Several welded frames on a production line are screwed together on site. This part ends a tube, so that the tube can be screwed down onto a flat seat.

- The seats are 60 mm wide or less and have M10 threads 184 mm apart. The shallowest is 10 mm deep, the others 20 mm.
- The tubes stand midway between the threads. They measure 60 x 60, 100 x 60 and 140 x 60 mm, the longer side in line with the threads.
- A 140 x 60 mm post is lifted with 1.9 kN and bent in line with the threads by 140 N m.
- A 100 x 60 mm post stands on the shallow seat, which is 40 mm wide. It carries two arms that reach out across the line of threads. Their own weight bends it that way by 63 N m, and the fabric that hangs on them adds to it.
- The seats and tube ends aren't machined after welding, so the threads may lie up to 1 mm off.
- Six for each line, 60 a year; one part for all three tubes.

One flange has to serve three tubes, and the largest settles its length. A 140 mm post leaves 22 mm from its wall to each screw, enough for a 16 mm cap head and a key.

On that post, the worst screw carries half the lift and its share of the bending: 0.95 kN + 140 N m / 0.184 m = 1.7 kN. On the 22 mm lever that is 37 N m, and a plate 60 mm wide and 12 mm thick sees 26 N/mm². The 100 mm post asks more of it. It tips over the seat's edge, 20 mm from the screws, so each of the two pulls with 63 N m / 0.02 m / 2 = 1.58 kN. The lever there is 42 mm, which makes 66 N m and 46 N/mm². S235 yields at 235 N/mm², five times as much, and that leaves room for the fabric. With 12 mm, an M10 x 20 screw reaches 8 mm into the shallow seat and an M10 x 30 screw 18 mm into the deep ones.

The plate is laser-cut from S235, 220 x 60 mm, as wide as the tubes. Its two holes are 12 mm, so the screws have 1 mm to each side for frames that come off the welding jig a little out. The size allows for no more than that.

The model, in FreeCAD:

```python
"""Joint flange."""

import FreeCAD as App
import Part
from FreeCAD import Vector

Z = Vector(0, 0, 1)
CLEAR = {3: 3.4, 4: 4.5, 5: 5.5, 6: 6.6, 8: 9, 10: 11, 12: 13.5, 14: 15.5, 16: 17.5, 20: 22}
CORNER = 5
JOINT_PAD, JOINT_FLANGE_T, JOINT_HOLES = (220, 60), 12, (-92, 92)  # where two weldments are screwed together

long, wide = JOINT_PAD
thick = JOINT_FLANGE_T
hole = CLEAR[10] + 1

plate = Part.makeBox(long, wide, thick, Vector(-long / 2, -wide / 2, 0))
plate = plate.makeFillet(CORNER, [e for e in plate.Edges if e.BoundBox.ZLength > thick / 2])
plate = plate.cut([Part.makeCylinder(hole / 2, thick, Vector(x, 0, 0), Z) for x in JOINT_HOLES])

result = plate
Part.show(result)
```
